The piston of a 20 mm bore air cylinder also has to trap air at each end of its travel, to brake the load.

1. The covers' inner faces are 27 mm apart. A 2 mm bumper sits on each piston face. Stroke is 10 mm.
2. Each bumper has a 9.4 mm bore and a 1.2 mm web there. It must clip on.
3. Each cover has a 10.8 mm pocket, 9 mm deep from its inner face. A sealing lip of 9.7 mm bore lies 2.9 mm inside. Braking must cover the last 4 mm.
4. The rod is 7.98 mm, with an O-ring that must enter from one end. A 2.5 x 16 mm spring pin and retaining compound fix it, and the pin must not touch the barrel.
5. A 20x14x2.24 piston seal and a 20x17x4 split wear ring run in the barrel.
6. Thrust reaches 264 N, in greased air without oil.
7. We need 5,000 a year.

The body length follows from the room: 27 - 10 - 2 x 2 = 13 mm. Each face carries a 10 mm boss, which is 0.3 mm over the lip's bore. Its length adds up as 2 mm of bumper, 2.9 mm to the lip, 4.1 mm of braking and a 1 mm tapered lead, 10 mm in all. It stops 1 mm short of the pocket's floor.

A neck 9.4 mm in diameter and 1.3 mm wide at the foot of each boss holds the bumper.

The pin passes through the middle of the wear ring's groove. The groove's root is 17 mm and the pin 16 mm long, so the ring shuts it in. The pin bears on 2.5 x 8 mm of rod, 13 MPa at 264 N.

The piston is 6061-T6, turned, cross drilled before the bore is reamed so that no burr stays, and hard anodised against wear. One mouth of the bore opens to 8.7 mm to lead in the O-ring. That ring seals only its own boss. At the other end, trapped air could pass the wear ring's slit, enter the pin's hole and escape along the 0.02 mm of play round the rod, behind the lip. Retaining compound, fed in at the pin's hole before the pin, shuts that way.

The part in CadQuery (millimetres):

```python
"""Piston."""

import cadquery as cq

BORE, ROD, STROKE = 20, 8, 10
BODY = 62 + STROKE  # the cylinder, between its covers' outer shoulders
EDGE = 0.3  # broken edges
SPIGOT_END = 22.5  # from such a shoulder to the cover's inner face
BUMPER_T = 2
BUMPER_WEB = 1.2
PISTON_D, PISTON_L = 19.7, BODY - 2 * (SPIGOT_END + BUMPER_T) - STROKE
SEAL_ROOT = 14
SEAL_W = 2.5
SEAL_Z = 2
WEAR_ROOT = 17
WEAR_W = 4.2
WEAR_Z = 6.8
BOSS_D, BOSS_L, BOSS_TIP, BOSS_LEAD = 10, 10, 9.2, 1  # cushion bosses
NECK_D, NECK_W = 9.4, BUMPER_WEB + 0.1  # a bumper snaps into each
PIN_D = 2.5
PIN_Z = WEAR_Z + WEAR_W / 2
PISTON_MOUTH = 8.7


def turned(outline):
    """Revolves an outline of (diameter, z) about the Z axis."""
    return (
        cq.Workplane("XZ")
        .polyline([(d / 2, z) for d, z in outline])
        .close()
        .revolve(360, (0, 0, 0), (0, 1, 0))
    )


def groove(inner, outer, z, width):
    return cq.Workplane("XY", origin=(0, 0, z)).circle(outer / 2).circle(inner / 2).extrude(width)


def solid(outline):
    """Closes an outline on the axis."""
    return [(0, outline[0][1]), *outline, (0, outline[-1][1])]


def flipped(outline, z=0):
    """An outline that runs backward from z."""
    return [(d, z - along) for d, along in outline[::-1]]


BOSS = [(PISTON_D, -EDGE), (PISTON_D - 2 * EDGE, 0), (BOSS_D, 0), (BOSS_D, BOSS_L - BOSS_LEAD), (BOSS_TIP, BOSS_L)]
PISTON_FRONT, PISTON_REAR = flipped(BOSS), [(d, PISTON_L + z) for d, z in BOSS]

piston = (
    turned(solid(PISTON_FRONT + PISTON_REAR))
    .cut(groove(SEAL_ROOT, BORE, SEAL_Z, SEAL_W))
    .cut(groove(WEAR_ROOT, BORE, WEAR_Z, WEAR_W))
)
for z in (-NECK_W, PISTON_L):
    piston = piston.cut(groove(NECK_D, BORE, z, NECK_W))

piston = (
    piston.copyWorkplane(cq.Workplane("YX", origin=(0, 0, -BOSS_L)))
    .pushPoints([(0, 0)])
    .cskHole(ROD, PISTON_MOUTH, 60)
)
pin_hole = cq.Workplane("XZ", origin=(0, 0, PIN_Z)).circle(PIN_D / 2).extrude(BORE, both=True)

result = piston.cut(pin_hole)
```
